Needed: a holder for the depth camera in the robot's cap, 300 a year.

Datum is the tower axis on top of the plate that the holder stands on; f is forward, h up. The plate has M4 threads at f 7, 25 mm to each side. The camera weighs 0.3 kg and measures 124 × 30 × 40 mm. Its flat back must stand at f 26, its centre at h 61, and it has two M4 threads in the back, 50 mm apart at that height. It looks forward through holes in the cap, so it must not sag or shake visibly.

An air slot in the plate begins at f 28 and must stay open, since it cools the camera. A cable grommet begins 4.5 mm behind the axis. The cap's ceiling is at h 122. Driving over door sills shakes the camera with up to 3 g. The cap keeps the UV-C out.

An angle of sheet steel does this with one bend. The upright's front face is at f 26, flat against the camera's back. The foot runs backward from it to 2 mm behind the axis, so it stays between the air slot and the grommet.

I choose 2 mm S235, laser-cut, folded and zinc plated. The width is 68 mm, which leaves 9 mm outside the screw centres. The upright is 73 mm high, 12 mm above the camera's screws.

At 3 g the camera pulls with 0.3 × 9.81 × 3 = 8.8 N. Taken 61 mm up, that is 0.54 N m. The section has 68 × 2² / 6 = 45 mm³, so the stress is 12 MPa. Upright and foot together let the camera move by about 0.14 mm. The view stays steady without ribs or gussets.

All four holes are 4.5 mm for M4, which leaves a little play to line the lenses up with the cap's holes.

CAD program (OpenSCAD, mm):

```openscad
// Camera bracket. The origin is on the tower axis at floor level: the plate's top (h 0) is at z = 1585, and forward (f) is -y.

$fn = 96;
eps = 0.01;

SIDES = [1, -1];  // the robot's left (+x), then its right
CLEAR_4 = 4.5;  // ISO 273, medium
SHEET_T = 2;
LAMP_PLATE_T = 5;
UPPER_PLATE_Z = 1580;
TOWER_TOP = UPPER_PLATE_Z + LAMP_PLATE_T;
EYE_Z = 1646;
CAMERA_Y = -26;
CAMERA_SCREWS = 50;
CAMERA_FOOT_Y = -7;

function arc(centre, r, from, to) =
    let (step = sign(to - from) * 360 / $fn)
    [for (a = [from : step : to]) centre + r * [cos(a), sin(a)]];

// The section of bent sheet, as [y, z]: r is the inside radius.
module folded(front, back, bottom, top, t, r) {
    bend = [front + t + r, bottom + t + r];
    polygon(concat(
        [[front, top]],
        arc(bend, r + t, 180, 270),
        [[back, bottom], [back, bottom + t]],
        arc(bend, r, 270, 180),
        [[front + t, top]]
    ));
}

t = SHEET_T;

difference() {
    rotate([90, 0, 90])
        linear_extrude(CAMERA_SCREWS + 18, center = true)
            folded(CAMERA_Y, CAMERA_FOOT_Y + 9, TOWER_TOP, EYE_Z + 12, t, t);

    for (side = SIDES) {
        translate([side * CAMERA_SCREWS / 2, CAMERA_FOOT_Y, TOWER_TOP - eps])
            cylinder(d = CLEAR_4, h = t + 2 * eps);
        translate([side * CAMERA_SCREWS / 2, CAMERA_Y + t + eps, EYE_Z])
            rotate([90, 0, 0])
                cylinder(d = CLEAR_4, h = t + 2 * eps);
    }
}
```
